Right wall of a tracked robot's hull; ten a year. It carries half of 82 kg, and 110 Nm from each bulkhead, in rain and grit. Positions (x forward, z up, mm) from midway between the axles:

- Rear axle housing: 76 diameter, x −375.5; six M5 on 86.
- Front housing: 76 diameter, slides from x 375.5 to 391.5; M6 at (447.5, ±30); jack, M5 at (289, ±10).
- Front bulkhead slides too: M5 from x 323.5, z −30, 30, 98.
- Rear bulkhead: M5, x −323.5, same z. Cross members: M5, x −2.5 and 82.5, z −30, 98.
- Wheel axles: 12 diameter, x ±126.
- Motor posts: M6, 5 adjustment, (−151, −30), (−165, 34), (−217, 46).
- Deck, z 114: M4, x ±60, ±180, ±290, ±370, ±397.
- Floor, z −46: M4, x ±60, ±180, ±290, ±426, −408, 350.
- End covers: x ±477, M4 at z 22, −14; nose radius 73, tail bevel 70 × 45°, chins 37 × 17. They are 1.2 thick, and lap under the deck from x ±389 and under the floor, which is 1.5 thick and ends at x ±434.

Deck, floor and covers all screw into this wall's edges, and that sets its thickness: 8 mm leaves 2 mm on each side of an M4 thread. I use 6061 plate. A laser cuts the outline, which follows the covers' inside, and milling does the rest.

Solid, the plate would be needlessly heavy. Pockets from the inner face leave a 1.5 mm skin, so the outside stays closed to water and grit. They stop at least 13 mm short of the top and bottom edges, which leaves room for threads 9 to 10 mm deep. Full thickness also remains round the axles, posts and bulkhead screws, where the loads come in.

The front housing's opening is a slot with 16 mm of travel, and three 5.8 mm slots let the bulkhead's screws move with it. The motor posts get slots of 5 mm travel, so that the chain is tensioned from outside. Screws into the fixed members are countersunk, flush with the outer face.

The part in CadQuery (millimetres):

```python
"""Side plate right. x forward and y up from midway between the axles, so that y is the brief's z; z from the inner face outward."""

from math import asin, atan2, pi, sin, sqrt, tan
import cadquery as cq

BASE = 751
PLATE = 8
HULL_LOW, HULL_TOP = -46, 114
FLOOR_T = 1.5
END_T = 1.2
FLOOR_END = 434
SEAM = 0.2
NOSE, NOSE_R, CHIN, CHIN_R, CHIN_END = 477, 73, -29, 4, 440
DECK_SCREWS, FLOOR_SCREWS = (60, 180, 290, 370), (-408, -290, -180, -60, 60, 180, 290, 350)
END_SCREWS = (22, -14)
DECK_LAP = 389
DECK_LAP_SCREW = 397
FLOOR_LAP_SCREW = 426
TAIL_FLAT = 70  # the tail's upper edge is cut off at 45 degrees, which keeps its switches clear of a wall and of the ground
BULKHEAD_X, CROSS_X = 323.5, (-2.5, 82.5)
BULKHEAD_SCREWS, CROSS_SCREWS = (-30, 30, 98), (-30, 98)
SIDE_POCKETS = [(-112, -14, -33, 100), (9, 71, -33, 100), (142, 276, -33, 100), (258, 312, 22, 100), (-312, -124, 62, 100), (94, 130, 26, 100), (348, 440, 50, 92), (-416, -337, 54, 92),
                (436, 464, -21, 21), (-462, -432, -18, 46)]
SIDE_SKIN, CHAIN_TAKE_UP = 1.5, 5  # under a pocket; the slots in which a track motor's posts slide
MOTOR_POCKET = (-312, -232, -33, 54)  # beside the track motor's posts
WHEEL_X = 126
TRACK_TAKE_UP, BULKHEAD_SLOT = 16, 5.8
SLIDE_SCREWS = [(72, -30), (72, 30)]
JACK_X = 289
JACK_EAR = 10
HOUSING_D = 76
HOUSING_PCD = 86
DRIVE_PITCH = 9.525
DRIVE_TEETH = (25, 15)
DRIVE_LINKS = 58
MOTOR_Z = -8
MOTOR_POSTS = [(44, -22), (30, 42), (-22, 54)]
COARSE = {4: 0.7}
CLEARANCE = {5: 5.5, 6: 6.6}


def tapped(body, plane, points, m, depth):
    """Blind threads; the core hole runs three pitches further."""
    return (
        body.copyWorkplane(cq.Workplane(plane))
        .pushPoints(points)
        .hole(m, depth)
        .pushPoints(points)
        .hole(m - COARSE[m], depth + 3 * COARSE[m])
    )


def pitch_radius(teeth, pitch):
    return pitch / 2 / sin(pi / teeth)


def solve(miss, low, high):
    """Where miss, which rises from low to high, is zero."""
    for _ in range(50):
        low, high = (low, (low + high) / 2) if miss((low + high) / 2) > 0 else ((low + high) / 2, high)
    return low


def link_count(teeth, centres, pitch):
    """The links of a taut chain round two sprockets."""
    step = pitch_radius(teeth[0], pitch) - pitch_radius(teeth[1], pitch)
    lean = asin(step / centres)
    return 2 * sqrt(centres**2 - step**2) / pitch + teeth[0] * (0.5 + lean / pi) + teeth[1] * (0.5 - lean / pi)


DRIVE_CENTRES = solve(lambda c: link_count(DRIVE_TEETH, c, DRIVE_PITCH) - DRIVE_LINKS, 80, 250)
MOTOR_X = round(sqrt(DRIVE_CENTRES**2 - MOTOR_Z**2) - BASE / 2, 2)
MEMBER_X = (-BULKHEAD_X, *CROSS_X)  # those that are fixed; the front bulkhead slides
SIDE_FIXINGS = [(x, z) for x in MEMBER_X for z in (CROSS_SCREWS if x in CROSS_X else BULKHEAD_SCREWS)]
SLIDE_FIXINGS, JACK_FIXINGS = [(BASE / 2 + x, z) for x, z in SLIDE_SCREWS], [(JACK_X, s * JACK_EAR) for s in (-1, 1)]
CHIN_SLOPE = atan2(CHIN - HULL_LOW, NOSE - CHIN_END)
END_TOP, END_LOW = HULL_TOP - END_T, HULL_LOW - FLOOR_T  # the inside of an end cover

# The corners of the nose and the tail, from the floor upward, with their radii
chin = [(CHIN_END - FLOOR_T / tan(CHIN_SLOPE), END_LOW, CHIN_R), (NOSE, CHIN, CHIN_R)]
nose = chin + [(NOSE, END_TOP, NOSE_R)]
tail = [(-x, y, r) for x, y, r in chin + [(NOSE, END_TOP - TAIL_FLAT, CHIN_R), (NOSE - TAIL_FLAT, END_TOP, CHIN_R)]]

floor_end, lap = FLOOR_END + SEAM, DECK_LAP - SEAM  # its edge steps past the floor and the cover's lap, and leaves no way in for water
outline = [
    (floor_end, HULL_LOW),
    (floor_end, END_LOW),
    *[p[:2] for p in nose],
    (lap, END_TOP),
    (lap, HULL_TOP),
    (-lap, HULL_TOP),
    (-lap, END_TOP),
    *[p[:2] for p in tail[::-1]],
    (-floor_end, END_LOW),
    (-floor_end, HULL_LOW),
]
part = cq.Workplane("XY").polyline(outline).close().extrude(PLATE)
for x, y, r in nose + tail:
    part = part.edges(cq.selectors.NearestToPointSelector((x, y, PLATE / 2))).fillet(r)

for x0, x1, z0, z1 in SIDE_POCKETS + [MOTOR_POCKET]:
    part = part.cut(
        cq.Workplane("XY", origin=(x0, z0, 0))
        .box(x1 - x0, z1 - z0, PLATE - SIDE_SKIN, centered=False)
        .edges("|Z")
        .fillet(9)
    )

part = (
    part.copyWorkplane(cq.Workplane("XY", origin=(0, 0, PLATE)))
    # the rear hub's housing: a bore with a lead-in, and its screws
    .pushPoints([(-BASE / 2, 0)])
    .cskHole(HOUSING_D, HOUSING_D + 0.8, 90)
    .center(-BASE / 2, 0)
    .polarArray(HOUSING_PCD / 2, 0, 360, 6)
    .hole(5)
    .center(BASE / 2, 0)
    .pushPoints([(-WHEEL_X, 0), (WHEEL_X, 0)])
    .hole(12)
    # countersunk for ISO 10642
    .pushPoints(SIDE_FIXINGS)
    .cskHole(CLEARANCE[5], 2 * 1.12 * 5, 90)
    .pushPoints(SLIDE_FIXINGS)
    .hole(6)
    .pushPoints(JACK_FIXINGS)
    .hole(5)
)

# slots, to pull the drive chain and the main track taut from outside
part = (
    part.copyWorkplane(cq.Workplane("XY", origin=(0, 0, PLATE)))
    .pushPoints([(MOTOR_X + x, MOTOR_Z + z) for x, z in MOTOR_POSTS])
    .slot2D(CHAIN_TAKE_UP + CLEARANCE[6], CLEARANCE[6])
    .pushPoints([(BULKHEAD_X + TRACK_TAKE_UP / 2, z) for z in BULKHEAD_SCREWS])
    .slot2D(TRACK_TAKE_UP + BULKHEAD_SLOT, BULKHEAD_SLOT)
    # the front hub's housing slides in this
    .pushPoints([((BASE + TRACK_TAKE_UP) / 2, 0)])
    .slot2D(TRACK_TAKE_UP + HOUSING_D, HOUSING_D)
    .cutBlind(-PLATE)
)

for end in (-1, 1):
    end_face = cq.Plane((end * NOSE, 0, PLATE / 2), (0, 1, 0), (end, 0, 0))
    part = tapped(part, end_face, [(z, 0) for z in END_SCREWS], 4, 8)
deck_face = cq.Plane((0, HULL_TOP, PLATE / 2), (1, 0, 0), (0, 1, 0))
part = tapped(part, deck_face, [(s * x, 0) for x in DECK_SCREWS for s in (-1, 1)], 4, 9)
lap_face = cq.Plane((0, END_TOP, PLATE / 2), (1, 0, 0), (0, 1, 0))
part = tapped(part, lap_face, [(s * DECK_LAP_SCREW, 0) for s in (-1, 1)], 4, 9)
floor_face = cq.Plane((0, HULL_LOW, PLATE / 2), (1, 0, 0), (0, -1, 0))
part = tapped(part, floor_face, [(x, 0) for x in (*FLOOR_SCREWS, -FLOOR_LAP_SCREW, FLOOR_LAP_SCREW)], 4, 10)

result = part
```
